Three cylindrical aluminium pressure housings lie side by side across the deck of an underwater vehicle. Two identical supports, one near each end, carry them all.

Take the middle housing's axis as datum. The housings are 234 mm in diameter, 300 mm apart, with their axes 128 mm above the deck. Screws come up through the plastic deck: M8, at 190 and 400 mm to each side of the datum, reaching 20 mm into the support. From above, each housing is held by a separate clamp with two M6 bolts, 141 mm to each side of that housing's axis. The bolts reach 19 mm into the support, and the clamp must be able to squeeze the housing.

The heaviest housing weighs about 90 kg; allow 2 g. The housings' anodising must not be scratched. Seawater. Eight supports a year.

The load is light for so broad a seat: 90 kg at 2 g, shared by two supports, presses with 0.9 kN on 234 × 30 mm, or 0.13 MPa. Plastic will do, and it doesn't scratch the anodising.

I rout the support from 30 mm HDPE sheet in one set-up, then drill and tap its edges in a jig. At 30 mm the M8 threads have 11 mm of material on each side.

One piece 904 mm long carries all three seats, so their spacing comes from the router and not from assembly. Each seat is a half circle of 234 mm, with 11 mm left beneath it.

The top edge lies 1 mm below the housings' axes. That gap lets the clamps close on the housings before they touch the support. The M6 threads are 22 mm deep, since plastic needs length, and the M8 ones 23 mm.

CAD program (CadQuery, mm):

```python
"""Cradle."""

import cadquery as cq

SIDES = (-1, 1)  # fore and aft of a housing's axis
PITCH = {3: 0.5, 4: 0.7, 5: 0.8, 6: 1, 8: 1.25, 10: 1.5, 12: 1.75}
TUBE = (42, 3)
BEAM = (50, 30, 4)
SKID_Z = TUBE[0] / 2
BEAM_TOP = SKID_Z + BEAM[1] / 2
DECK_T = 20
DECK_TOP = BEAM_TOP + DECK_T
POD_D = 234
PODS_Y, POD_Z = (840, 540, 240), DECK_TOP + 128  # the housings' axes: their places along the vehicle, the heaviest astern, and their height
CRADLE_T = 30
ARCH_BOLT = 141
CRADLE_SCREWS_Y = (-400, -190, 190, 400)


def tap(body, places, way, thread, depth):
    """Blind tapped holes, running up (way 1) or down (way -1) the y axis."""
    core, end = round(thread - PITCH[thread] + 0.01, 1), depth + 2 * PITCH[thread]
    profile = [
        (0, 0),
        (thread / 2, 0),
        (thread / 2, depth),
        (core / 2, depth),
        (core / 2, end),
        (0, end + 0.3 * core),
    ]
    for place in places:
        plane = cq.Plane(origin=place, xDir=(1, 0, 0), normal=(0, 0, way))
        body = body.cut(cq.Workplane(plane).polyline(profile).close().revolve(360, (0, 0), (0, 1)))
    return body


def make_cradle():
    """x runs along the vehicle, y up from the pods' axes."""
    seats, half = [y - PODS_Y[1] for y in PODS_Y], PODS_Y[0] - PODS_Y[1] + 152
    bottom = DECK_TOP - POD_Z
    cradle = (
        cq.Workplane("XY")
        .box(2 * half, -1 - bottom, CRADLE_T, centered=(True, False, False))
        .translate((0, bottom, 0))
    )
    pods = cq.Workplane("XY").pushPoints([(x, 0) for x in seats]).circle(POD_D / 2).extrude(CRADLE_T)
    cradle = cradle.cut(pods)
    cradle = tap(cradle, [(x + s * ARCH_BOLT, -1, CRADLE_T / 2) for x in seats for s in SIDES], -1, 6, 22)
    return tap(cradle, [(x, bottom, CRADLE_T / 2) for x in CRADLE_SCREWS_Y], 1, 8, 23)


result = make_cradle()
```
